A cap closes each axle bearing of a small welding carriage against grinding dust and keeps the axle in place sideways. Four per carriage make 1,600 a year. Datum: the cap's seat on the chassis wall, on the axle's axis; z points outward, in mm.

- Seat: a recess 45 across and 0.8 deep, with three M3 threads on a 35 circle.
- Bearing: 28 bore in the wall; the outer ring's face lies at z −1.1, the inner ring is 17.1 across. Leave 0.1 of end play.
- Axle: 11.97 across, turning at up to 6 rpm. It needs a seal; silicone rings 12 × 2 are in stock.
- Wheel: its clip, 20 across, turns at z 6.6. Its rim, 48 inside, starts at z 3.3.
- Side load: 70 N.

The cap must touch the bearing's outer ring only. A spigot 1 mm long, 27.95 across, enters the bore and stops 0.1 short of the ring. It is relieved to 23 inside, so it stays clear of the 17.1 inner ring.

I turn it from 6061 bar, with spigot, bore and seal groove in one chucking so that they run true to each other. The bore is 12.3, which clears the axle by 0.16 all round. The groove is 15.4 across and leaves 1.7 mm for the 2 mm ring, a squeeze of 14 %.

The groove needs depth, so a boss 22 across rises to 6 mm and passes the wheel's clip by 0.6. Around it the flange is only 2.5 thick and 44 across; M3 screw heads on it end at 5.5, inside the wheel's rim.

The part in FreeCAD (millimetres):

```python
"""Bearing cap. Its spigot holds the outer ring; the groove takes the axle seal."""

import math
import FreeCAD as App
import Part
from FreeCAD import Vector

CLEAR = {3: 3.4, 4: 4.5, 5: 5.5, 6: 6.6, 8: 8.5}  # clearance drills
RUN = 0.05  # play of a running fit, taken off the shaft
EDGE = 0.5  # lead-in and edge break
BEARING_D = 28
CAP_D, CAP_FLANGE, CAP_BOSS_D, CAP_H, CAP_PCD, CAP_BORE, CAP_RELIEF = 44, 2.5, 22, 6, 35, 12.3, 23
CAP_SPIGOT = 1
SEAL_GROOVE_D = 15.4
SEAL_GROOVE_W = 2.6
SEAL_GROOVE = ((CAP_H - SEAL_GROOVE_W) / 2, (CAP_H + SEAL_GROOVE_W) / 2)


def broken(corners):
    """An outline whose corners (a, b, c) are chamfered by c."""
    points = []
    for before, corner, after in zip(corners[-1:] + corners, corners, corners[1:] + corners[:1]):
        if len(corner) == 2:
            points.append(corner)
            continue
        for other in (before, after):
            share = corner[2] / math.dist(corner[:2], other[:2])
            points.append(tuple(a + (b - a) * share for a, b in zip(corner[:2], other)))
    return points


def half_section(corners):
    """The face of a turned piece, from (radius, z) corners."""
    points = [Vector(r, 0, z) for r, z in broken(corners)]
    return Part.Face(Part.makePolygon(points + points[:1]))


cap = half_section([(CAP_BORE / 2, 0), (CAP_RELIEF / 2, 0), (CAP_RELIEF / 2, -CAP_SPIGOT), ((BEARING_D - RUN) / 2, -CAP_SPIGOT, 0.3),
                    ((BEARING_D - RUN) / 2, 0), (CAP_D / 2, 0, 0.3), (CAP_D / 2, CAP_FLANGE), (CAP_BOSS_D / 2, CAP_FLANGE),
                    (CAP_BOSS_D / 2, CAP_H, EDGE), (CAP_BORE / 2, CAP_H), (CAP_BORE / 2, SEAL_GROOVE[1]), (SEAL_GROOVE_D / 2, SEAL_GROOVE[1]),
                    (SEAL_GROOVE_D / 2, SEAL_GROOVE[0]), (CAP_BORE / 2, SEAL_GROOVE[0])]).revolve(Vector(0, 0, 0), Vector(0, 0, 1), 360)
for i in range(3):
    angle = math.radians(i * 120)
    position = Vector(CAP_PCD / 2 * math.cos(angle), CAP_PCD / 2 * math.sin(angle), -CAP_SPIGOT)
    cap = cap.cut(Part.makeCylinder(CLEAR[3] / 2, CAP_SPIGOT + CAP_H, position))

result = cap
Part.show(result)
```
